This case holds the worm gear that swings a welding torch, and carries the motor. The datum is the output axis, x; y points to the rear, z up.

- Wheel: 41.6 mm across. Its bearings sit in two lids, 4 mm thick, with 43 mm spigots, seated at x ±13. Four M3 screws hold each, at y ±18, z ±22.
- Worm: upright at y 25. Bearings 13 x 4 mm at z -28 to -24 and 12 to 16. A plate underneath holds the lower one, with two M3 screws at y 14 and 36. Coupling 16 mm across, z 17.5 to 38.5; its clamp screw needs a key from the side at y 30.2, z 21.
- NEMA 14 motor, face at z 41.
- Mounting plate at y 55: four M4 screws, x ±10, z 15 and 34.
- A plate on the front closes the grease hole: two M4 screws, x 0, z ±22.
- A hub turns at x 17.5, on the left or the right. Beside it: a switch, M5 x 0.5, at y 37, z -6, and an M4 stop at y 31.4, z -21.4.
- Load: 400 N upward, up to 32 mm ahead of the axis and up to 64 mm from the case's middle, on the hub's side.
- Grease-filled, outdoors. 400 a year, one design for both hands.

Worm and wheel run well only at their true centres, 25 mm, so both axes are bored in one solid block. I mill it from 6061-T6 and anodise it.

The case is 34 mm wide, which leaves 0.5 mm to the turning hub. The wheel's room is 43 mm across: 0.7 mm round the teeth, and a front wall of 2.5 mm. An 8 mm hole in that wall lets grease in.

Both worm bearings share one 13 mm bore from below, so they are in line. It ends at z 16; a 1 mm web parts it from the 17.5 mm bore for the coupling. A threaded side hole lets the key in, and a screw can close it.

Upward force bends the mounting with 400 x 87 = 34,800 N mm. The lower screws are 26 mm from the pad's top edge, so each takes about 670 N, little for M4 in 9.5 mm of thread. The force also twists the mounting, with 400 x 64 = 25,600 N mm. The screws lie 13.8 mm from the middle of their pattern, so with its share of the lift a screw takes up to 540 N across. Should the plate slip, that is 70 MPa in the core of an M4, which it bears.

The stop has a thread in both sides and the switch's thread runs right through, so one case suits both hands.

The model, in CadQuery:

```python
"""Gear case."""

import math
import cadquery as cq

X, Y, Z = cq.Vector(1, 0, 0), cq.Vector(0, 1, 0), cq.Vector(0, 0, 1)
PITCH = {2.5: 0.45, 3: 0.5, 4: 0.7, 5: 0.8, 6: 1, 8: 1.25, 12: 1.5}
LEAD_IN = 0.5
PLAY = 0.04
SNUG = 0.01
SWING_STOPS = (-19, 35)
B695 = (5, 13, 4)
RETAINER_HOLE = 11
MOTOR_PILOT = 22
NEMA14_HOLES = 26
COUPLING_D = 16
COUPLING_L = 21
COUPLING_SCREW = (5.2, 7)
COUPLING_OUT = 2.5 + COUPLING_L / 2  # its middle, from the motor's face
SLIDE_Y = 8
ARM_Y = -22
ARM_T = 8
HEAD_Y = -77
CASE_HALF = (17, 24, 28)
LID_T = 4
CASE_REAR, NECK_Y, NECK_TOP, PAD_Z = 42, 4, 41, 8
PAD_Y = SLIDE_Y + ARM_Y - ARM_T - HEAD_Y
PAD_SCREWS = [(x, z) for x in (-10, 10) for z in (15, 34)]
LID_X, LID_SCREWS, WHEEL_ROOM = CASE_HALF[0] - LID_T, [(y, z) for y in (-18, 18) for z in (-22, 22)], 43
FACE_SCREWS = (-22, 22)
WORM_MODULE = 0.8
WORM_D = 10
WHEEL_TEETH = 50
WORM_Y = (WORM_MODULE * WHEEL_TEETH + WORM_D) / 2
WORM_BEARINGS = (-CASE_HALF[2], 12)
KEY_HOLE = (WORM_Y + COUPLING_SCREW[0], NECK_TOP - COUPLING_OUT - COUPLING_SCREW[1])  # in line with the coupling's lower screw
SWING_SENSOR = (37, -6)
SENSOR_WAY = 48
SWING_STOP_R, STOP_PAD, STOP_THREAD = 38, (8, 7), 7  # the pad's diameter and height


def around(radius, angle):
    """y and z of a point round the output axis, its angle taken from the top toward the rear."""
    return radius * math.sin(math.radians(angle)), radius * math.cos(math.radians(angle))


def square(side, x=0, y=0):
    return [(x + a * side / 2, y + b * side / 2) for a, b in ((1, 1), (-1, -1), (1, -1), (-1, 1))]


def on_x(x, points):
    return [(x, y, z) for y, z in points]


def on_y(y, points):
    return [(x, y, z) for x, z in points]


def on_z(z, points):
    return [(x, y, z) for x, y in points]


SENSOR_BEARING, PAD_ANGLE = math.degrees(math.atan2(*SWING_SENSOR)), math.degrees(math.asin(STOP_PAD[0] / 2 / SWING_STOP_R))
STOP_BEARING = SENSOR_BEARING - SWING_STOPS[0] + PAD_ANGLE
SWING_STOP = around(SWING_STOP_R, STOP_BEARING)


def sink(part, points, way, mouth, d):
    for p in points:
        part = part.cut(cq.Workplane(obj=cq.Solid.makeCone(mouth / 2, d / 2, (mouth - d) / 2, cq.Vector(p), way)))
    return part


def drilled(part, points, way, d, depth):
    for p in points:
        part = part.cut(cq.Workplane(cq.Plane(p, normal=way)).circle(d / 2).extrude(depth))
    return part


def bored(part, points, way, d, depth):
    """A seat with its lead-in."""
    part = drilled(part, points, way, d, depth)
    return sink(part, points, way, d + 2 * LEAD_IN, d)


def tapped(part, points, way, d, depth):
    """A blind thread, drilled two pitches deeper."""
    part = drilled(part, points, way, d, depth)
    return drilled(part, points, way, d - PITCH[d], depth + 2 * PITCH[d])


wide, front, high = CASE_HALF
part = (
    cq.Workplane("YZ")
    .polyline([(-front, -high), (CASE_REAR, -high), (CASE_REAR, PAD_Z), (PAD_Y, PAD_Z), (PAD_Y, NECK_TOP),
               (NECK_Y, NECK_TOP), (NECK_Y, high), (-front, high)])
    .close()
    .extrude(wide, both=True)
)
for s in (1, -1):
    lid = (
        cq.Workplane("YZ", origin=(s * LID_X, 0, 0))
        .moveTo(-front, -high)
        .lineTo(front, -high)
        .lineTo(front, high - 3.5)
        .tangentArcPoint((-3.5, 3.5))
        .lineTo(-front, high)
        .close()
        .extrude(s * LID_T)
    )
    part = part.cut(lid)
    part = bored(part, [(s * LID_X, 0, 0)], X * -s, WHEEL_ROOM, LID_X)
    part = tapped(part, on_x(s * LID_X, LID_SCREWS), X * -s, 3, 5)
    part = tapped(part, on_x(s * wide, [SWING_STOP]), X * -s, 4, STOP_THREAD + 1)  # for either head

part = bored(part, [(0, WORM_Y, -high)], Z, B695[1] - SNUG, WORM_BEARINGS[1] + B695[2] + high)
part = drilled(part, [(0, WORM_Y, 0)], Z, 10.6, NECK_TOP)
part = drilled(part, [(0, WORM_Y, NECK_TOP)], Z * -1, COUPLING_D + 1.5, COUPLING_OUT + COUPLING_L / 2 + 0.5)
part = bored(part, [(0, WORM_Y, NECK_TOP)], Z * -1, MOTOR_PILOT + PLAY, 2.5)
part = tapped(part, on_z(NECK_TOP, square(NEMA14_HOLES, 0, WORM_Y)), Z * -1, 3, 10)  # NEMA 14
part = tapped(part, [(0, WORM_Y + s * RETAINER_HOLE, -high) for s in (1, -1)], Z, 3, 6)
part = tapped(part, [(0, -front, z) for z in FACE_SCREWS], Y, 4, 6)
part = drilled(part, [(0, -front, 0)], Y, 8, 6)  # for grease
part = tapped(part, on_y(PAD_Y, PAD_SCREWS), Y * -1, 4, 9.5)
part = drilled(part, on_x(wide, [KEY_HOLE]), X * -1, 4, wide)  # M4: for the coupling's key, and closed by a screw
part = drilled(part, on_x(wide, [SWING_SENSOR]), X * -1, 5, 2 * wide)  # M5 x 0.5
part = part.cut(
    cq.Workplane("XY", origin=(0, SWING_SENSOR[0] - 3.5, SWING_SENSOR[1]))
    .box(16, CASE_REAR - SWING_SENSOR[0] + 3.5, 13, centered=(True, False, True))
    .edges("|Y")
    .fillet(3.5)
)  # for the switch's lead
part = drilled(part, [(0, SENSOR_WAY, NECK_TOP)], Z * -1, 4.5, NECK_TOP - PAD_Z)

result = part
```
